Closes the outer end of a wing panel, where the next panel plugs on. Datum: the wing joiner's axis; distances run rearward and up.

- Wing section: four-digit NACA, chord 343 mm, 10.5% thick, 3% camber at 40%, and thickened evenly from the nose back, by 1.2 mm in all at the trailing edge. Its nose is at −115 mm and its chord line 7.8 mm below the datum. Skin: 0.9 mm. A web closes the shell at 148.5 mm.
- The joiner, 11.6 × 21.6 mm, slides through at the datum.
- An 8 mm dowel of the next panel enters at 105 mm, 0.8 mm up, and bears with up to 120 N when the aircraft is catapulted.
- An electrical socket with a body of 18 × 8 mm sits at 55 mm, 2.2 mm up, and is held by this part.
- Field use, damp; 100 a year.

This is a flat lid with three openings, so I cut it by laser from 2 mm phenolic laminate. It is lighter than aluminium, insulates round the socket and stands damp better than plywood.

The outline follows the inside of the skin with about 0.2 mm for glue, and stops 0.2 mm short of the web.

- **Joiner:** a window of 12.4 × 22.2 mm leaves 0.4 mm at its sides and 0.3 mm above and below. The joiner must not bear here, as its load belongs in the spar.
- **Dowel:** an 8.3 mm hole. Even 120 N over 8 × 2 mm is only 7.5 MPa.
- **Socket:** an opening of 18.2 × 8.2 mm, so that the body is centred and bonded with 0.1 mm all round. It then meets its plug without being guided by hand.

All three openings are cut in one setting with the outline, which keeps dowel and socket in line with the joiner.

CAD program (FreeCAD, mm):

```python
"""End rib. The origin is the joiner's axis. x runs forward, so the brief's rearward distances are negative here, and y runs up.
The functions for the wing section call these two y and z."""

import math

import FreeCAD as App
import Part
from FreeCAD import Vector


def cos(a):
    return math.cos(math.radians(a))


GLUE, SLIP = 0.1, 0.2  # play for a bond line and for a sliding fit
PRINTED = 0.3
INNER_L = 902
WING_LE = 115
ROOT_TE = -270
BREAK_TE = -228
ROOT_THICK, BREAK_THICK, CAMBER, TE_THICK = 0.11, 0.105, 0.03, 1.2  # the first three as shares of the chord
SKIN = 0.9
ROOT_RIB_T = 2
SPAR_W = 15
SPAR_WALL = 1.5
INNER_SPAR_H = 25
JOINER_T = SPAR_W - 2 * SPAR_WALL - 2 * SLIP
DOWEL_D = 8
DOWEL_Y = -105
PLUG, PLUG_Y = (18, 8, 12), -55  # width, height and depth of the wing's plug
HINGE_Y = -158
HINGE_Z = -2
HINGE_GAP = 0.6


def steps(a, b, count):
    return [a + (b - a) * k / count for k in range(count + 1)]


def half_thickness(u):
    """NACA four-digit thickness at u of the chord, for a thickness of 1."""
    return 5 * (0.2969 * math.sqrt(u) - 0.126 * u - 0.3516 * u ** 2 + 0.2843 * u ** 3 - 0.1036 * u ** 4)


def camber_line(u):
    return (0.8 * u - u * u) / 0.16 if u < 0.4 else (0.2 + 0.8 * u - u * u) / 0.36


def foil_at(foil, y):
    """Height of the mean line and half thickness at y. A foil is (leading edge, trailing edge, thickness, camber, chord height)."""
    le, te, thick, camber, z = foil
    u = min(max((le - y) / (le - te), 0), 1)
    return z + camber * camber_line(u), thick * half_thickness(u) + u * TE_THICK / 2


def foil_points(foil, inset, back):
    """(y, z) from the upper trailing edge round the nose to the lower one; with inset, the inside of the skin as far as back."""
    le = foil[0]

    def point(a):
        y = le - (le - back) * (1 - cos(a))
        mid, half = foil_at(foil, y)
        return Vector(y, mid + math.copysign(half, a), 0)

    points = []
    for a in steps(90, -90, 22):
        along = (point(max(a - 0.2, -90)) - point(min(a + 0.2, 90))).normalize()
        p = point(a) + Vector(along.y, -along.x, 0) * inset
        points.append((point(a).x if abs(a) == 90 else p.x, p.y))
    return points


def foil_wire(points):
    corners = [Vector(y, z, 0) for y, z in points]
    curve = Part.BSplineCurve()
    curve.interpolate(Points=corners, Parameters=[float(k) for k in range(len(corners))])
    return Part.Wire([curve.toShape(), Part.LineSegment(corners[-1], corners[0]).toShape()])


def inner_foil(x):
    """The inner panel tapers behind a straight leading edge; its mean line meets the hinge."""
    te, ratio = (a + (b - a) * x / INNER_L for a, b in ((ROOT_TE, BREAK_TE), (ROOT_THICK, BREAK_THICK)))
    chord = WING_LE - te
    return WING_LE, te, ratio * chord, CAMBER * chord, HINGE_Z - CAMBER * chord * camber_line((WING_LE - HINGE_Y) / chord)


def block(x, y, width, height):
    """A block as thick as the rib, centred on (x, y)."""
    return Part.makeBox(width, height, ROOT_RIB_T, Vector(x - width / 2, y - height / 2, 0))


def rear_web(x):
    return HINGE_Y + foil_at(inner_foil(x), HINGE_Y)[1] - 0.4 + HINGE_GAP + 1


def bar_half(height):
    return height / 2 - SPAR_WALL - SLIP


foil = inner_foil(INNER_L)
back = rear_web(INNER_L - ROOT_RIB_T)
window = (0, 2 * bar_half(INNER_SPAR_H) + 0.6)

rib = Part.Face(foil_wire(foil_points(foil, SKIN + 0.18, back + 0.2))).extrude(Vector(0, 0, ROOT_RIB_T))

joiner = block(0, window[0], JOINER_T + 0.8, window[1])
upright = [e for e in joiner.Edges if abs(e.Vertexes[0].Z - e.Vertexes[1].Z) > ROOT_RIB_T / 2]
joiner = joiner.makeFillet(0.3, upright)

dowel = Part.makeCylinder((DOWEL_D + PRINTED) / 2, ROOT_RIB_T, Vector(DOWEL_Y, foil_at(foil, DOWEL_Y)[0], 0))
plug = block(PLUG_Y, foil_at(foil, PLUG_Y)[0], PLUG[0] + 2 * GLUE, PLUG[1] + 2 * GLUE)

result = rib.cut(joiner).cut(dowel).cut(plug)
Part.show(result)
```
